- One of two side plates of a coupler that picks up lifting attachments and slides sideways on two rods.
- Datum: the upper rod's axis; x rearwards, z up. The plates' inner faces are 320 mm apart.
- Rods: 39.95 mm, at (0, 0) and (0, -232).
- The attachment's 40 mm bar drops in from above and rests at (-196, -2). A 25 mm lock pin passes at (-196, -214); its flag takes an M8 screw 44 mm from the pin, 35 degrees below the rearward direction.
- Two cross tubes, 36 mm outside and 24 mm inside, butt against the inner face at (-88, -15) and (-88, -209).
- A 56 mm cylinder passes through the plate's plane at (26, -103), with hoses leaving rearwards.
- On the right-hand plate only, a 20 mm bridge for the cylinder's rod is welded to the outer face. It begins at x = -56, between z = -53 and -153, and reaches rearwards past the plate's edge.
- Load per plate: 13 kN forward and 3 kN down at the bar.
- Rain, grit; 300 a year.

Everything here lies in one plane, so the cheek is a flat piece of 15 mm S355, laser-cut, with both rod bores line-bored after the coupler is welded. Bored singly, the two cheeks wouldn't line up on the rods.

The hook's mouth and seat are 41 mm wide, and the mouth leans 15 degrees rearwards. Cheek and bar are both painted, and some 0.08 mm on each of four faces takes up 0.32 mm: in a 40.3 mm mouth the bar would jam, and in this one it keeps almost 0.7 mm of play. The load pulls the bar forward, so the front horn reaches 56 mm above the bar's centre along the mouth and the rear lip only 20. Beside the bar the horn is about 28 mm wide: 13 kN over 28 x 15 mm is 31 MPa in shear. Bending asks more. The horn's root, below and ahead of the bar, is 45 mm wide, and its middle lies 37 mm below the bar's centre: 13 kN x 37 mm over 15 x 45² / 6 mm³ is 95 MPa. The seat's curve raises that to 150 at the inside, and the direct pull adds 17: about 170 MPa, under half of the 355 at which S355 yields.

Behind, the plate is cut back between the two rods. The cylinder clears that edge by 9 mm, and its hoses have a free way out. Lobes of 38 mm radius leave 18 mm of steel round each rod. The lock hole is 25.3 mm, and both cross tubes stay open through 24 mm holes. There is also a 72 mm opening in the middle.

CAD program (build123d, mm):

```python
"""Cheek, in XZ, with the middle of its thickness on y = 0. The origin lies 124 behind and 67 below the upper rod's axis."""

import math
from build123d import *

LEAD_IN = 1
LOCK_PIN = 25
LUG_PLAY = 0.3
HOOK_PLAY = 1  # cheek and bar are both painted
FLAG_ARM = 44
LOCK_FLAG_ANGLE = -35
GUIDE_RODS = [(-124, 67), (-124, -165)]
GUIDE_ROD = 40
CHEEK_T = 15
CHEEK_TIE = (36, 24)
CHEEK_TIES = [(-212, 52), (-212, -142)]
HOOK_BAR, HOOK_BAR_D, HOOK_LEAN, JIB_LOCK = (-320, 65), 40, 15, (-320, -147)
AFT = (1, 0, 0)
NEAR = (0, -1, 0)


def outline(corners):
    """A face in XY. A corner is (x, y), (x, y, fillet radius), or ((x, y), radius) for an arc round that centre."""
    spot = lambda c: Vector(*(c[0] if isinstance(c[0], tuple) else c[:2]))
    lobe = lambda c: c[1] if isinstance(c[0], tuple) else 0
    corners = list(corners)
    if sum(spot(a).cross(spot(b)).Z for a, b in zip(corners, corners[1:] + corners[:1])) < 0:
        corners.reverse()
    runs, edges = [], []
    for a, b in zip(corners, corners[1:] + corners[:1]):
        gap = spot(b) - spot(a)
        way = gap.normalized().rotate(Axis.Z, math.degrees(math.asin((lobe(a) - lobe(b)) / gap.length)))
        out = way.rotate(Axis.Z, -90)
        runs.append([spot(a) + out * lobe(a), spot(b) + out * lobe(b), way])
    for corner, before, after in zip(corners, runs[-1:] + runs, runs):
        if len(corner) == 3:
            back = corner[2] * math.tan(math.radians(before[2].get_angle(after[2])) / 2)
            before[1], after[0] = before[1] - before[2] * back, after[0] + after[2] * back
    for before, after in zip(runs[-1:] + runs, runs):
        if (after[0] - before[1]).length > 1e-6:
            edges.append(Edge.make_tangent_arc(before[1], before[2], after[0]))
        if (after[1] - after[0]).length > 1e-6:
            edges.append(Edge.make_line(after[0], after[1]))
    return Face(Wire(edges))


def polar(centre, r, degrees):
    return (centre[0] + r * math.cos(math.radians(degrees)), centre[1] + r * math.sin(math.radians(degrees)))


def heading(a, b):
    return math.degrees(math.atan2(b[1] - a[1], b[0] - a[0]))


def side_view(corners):
    return Plane.XZ * outline(corners)


def half_section(steps):
    """Half section of a round piece along Z, from (diameter, z), (diameter, z, chamfer) or (diameter, z, "R", fillet)."""
    points = [(s[0] / 2, s[1]) for s in steps]
    corners = []
    for k, (step, p) in enumerate(zip(steps, points)):
        neighbours = (points[k - 1], points[(k + 1) % len(points)])
        corners += [polar(p, step[2], heading(p, q)) for q in neighbours] if len(step) == 3 else [(*p, *step[3:])]
    return side_view(corners)


def holes(d, plane, *spots, depth=None):
    with Locations(*[plane * Pos(*spot) for spot in spots]):
        Hole(d / 2, depth)


def bores_at(d, t, places):
    """Bores with a lead-in at each face, through a plate of t about each place."""
    mouth = d + 2 * LEAD_IN
    section = half_section([(0, -t / 2), (mouth, -t / 2), (d, LEAD_IN - t / 2), (d, t / 2 - LEAD_IN), (mouth, t / 2), (0, t / 2)])
    with Locations(*places):
        add(Solid.revolve(section, 360, Axis.Z), mode=Mode.SUBTRACT)


def bores(d, t, *spots):
    """Pin bores through a side plate. They are bored in line after welding."""
    bores_at(d, t, across(*spots))


def facing(point, way):
    """A place with its Z along way, and its X rearwards where that can be."""
    return Location(Plane(point, (0, 1, 0) if abs(way[0]) > 0.99 else None if abs(way[0]) > 1e-6 else AFT, way))


def across(*spots, y=0):
    return [facing((x, y, z), NEAR) for x, z in spots]


mouth = 90 - HOOK_LEAN
slot = lambda along, side, r: (*polar(polar(HOOK_BAR, along, mouth), (HOOK_BAR_D + HOOK_PLAY) / 2, mouth + 90 * side), r)
seat = (HOOK_BAR_D + HOOK_PLAY) / 2
(upper, lower), notch = GUIDE_RODS, -135
with BuildPart() as p:
    extrude(side_view([(-365, -203, 14), (lower, 38), (notch, -122, 10), (notch, 24, 10), (upper, 38), (-205, 105, 80), slot(20, -1, 5), slot(-seat, -1, seat), slot(-seat, 1, seat),
                       slot(56, 1, 7), (-368, 108, 30), (-368, 22, 25), (-331, -12, 45), (-331, -72, 45), (-365, -106, 25)]), CHEEK_T / 2, both=True)
    bores(GUIDE_ROD, CHEEK_T, *GUIDE_RODS)
    holes(72, Plane.XZ, (-226, -57))
    holes(CHEEK_TIE[1], Plane.XZ, *CHEEK_TIES)
    holes(LOCK_PIN + LUG_PLAY, Plane.XZ, JIB_LOCK)
    holes(8, Plane.XZ, polar(JIB_LOCK, FLAG_ARM, LOCK_FLAG_ANGLE))

result = p.part
```
